- Takes 185 W from two power converters inside a sealed tube and leads it to the tube's wall and to a heat disc behind.
- Datum: the middle of its length, on the centreline; x runs aft. The converters lie under it at x −44.5 and 23.5, each 61 mm along by 117 mm across, with two M3 screws at opposite corners, 5 mm in from both edges. Seen from above with aft to the right, these are the upper left and the lower right corner.
- A flat chassis lies on top.
- The disc bears on its aft end, with two M6 screws 90 mm apart.
- The tube's bore is 200 mm, and its axis lies 16 mm above this piece's top face.
- A loose shoe, 150 mm long, fills the space to the tube at each side. A screw draws each shoe aft, and this must press it outward. The shoes are cut to match this piece.
- At most 30 mm thick.
- Temperature drop inside it: under 10 K.
- Dry air. One a year.

Most of the heat should go sideways, since the tube's wall is the nearest cold surface. The flanks therefore lean out by 4° toward the aft end. When a shoe is drawn aft it climbs the slope and wedges against the tube, which closes the air gap. The piece is 157 mm long and grows from 120 to 142 mm in width.

It is milled from 6061 plate, flat on both faces so that grease fills only a thin film. At 20 mm thick each side has a path of 157 × 20 = 3,140 mm². With 92 W spread over a half width of 65 mm, the drop is 92 × 0.065 / (2 × 167 × 0.00314) = 5.7 K.

Four M3 threads underneath hold the converters. Two M6 threads, 16 mm deep at mid-thickness, pull the aft end against the disc.

The model, in FreeCAD:

```python
"""Heat spreader. Lies under the chassis, and leads the converters' 185 W sideways to the shoes and aft to the heat disc, all through thermal grease."""

from math import radians, tan

import FreeCAD as App
import Part
from FreeCAD import Vector

CHASSIS_L = 395
SPREADER_L = 157
SPREADER_W = 120
SPREADER_T = 20
SPREADER_SCREWS = (-45, 45)
SHOE_TAPER = 4
BUS_BRICK, BUS_BRICKS, BRICK_EDGE = (61, 117, 12.7), (272, 340), 5
PITCH = {3: 0.5, 6: 1}
CORE = {3: 2.5, 6: 5}
DOWN = Vector(0, 0, -1)
NEAR = Vector(1, 0, 0)


def drilled(d, depth, at, way):
    """A hole's solid, sunk from a face at the point at, which looks along way."""
    return Part.makeCylinder(d / 2, depth, at, -way)


def tapped(d, depth, at, way):
    """A blind thread, with its core hole three pitches deeper."""
    return drilled(d, depth, at, way).fuse(drilled(CORE[d], depth + 3 * PITCH[d], at, way))


def corners_of(size, edge):
    return [(sx * (size[0] / 2 - edge), sy * (size[1] / 2 - edge)) for sx, sy in ((-1, -1), (1, 1), (-1, 1), (1, -1))]


SPREADER_X = CHASSIS_L - SPREADER_L / 2
# the bricks hang upside down, which reverses their y
BRICK_SCREWS = [(brick_x + x, -y) for brick_x in BUS_BRICKS for x, y in corners_of(BUS_BRICK, BRICK_EDGE)[:2]]


def spreader_edge(x):
    """Half the spreader's width, which grows toward the heat disc; x runs aft from its middle."""
    return SPREADER_W / 2 + (x + SPREADER_L / 2) * tan(radians(SHOE_TAPER))


corners = [Vector(end * SPREADER_L / 2, s * spreader_edge(end * SPREADER_L / 2), -SPREADER_T)
           for end, s in ((-1, -1), (1, -1), (1, 1), (-1, 1))]
spreader = Part.Face(Part.makePolygon(corners + corners[:1])).extrude(Vector(0, 0, SPREADER_T))
for x, y in BRICK_SCREWS:
    spreader = spreader.cut(tapped(3, 6, Vector(x - SPREADER_X, y, -SPREADER_T), DOWN))
for y in SPREADER_SCREWS:
    spreader = spreader.cut(tapped(6, 16, Vector(SPREADER_L / 2, y, -SPREADER_T / 2), NEAR))

result = spreader.removeSplitter()
Part.show(result)
```
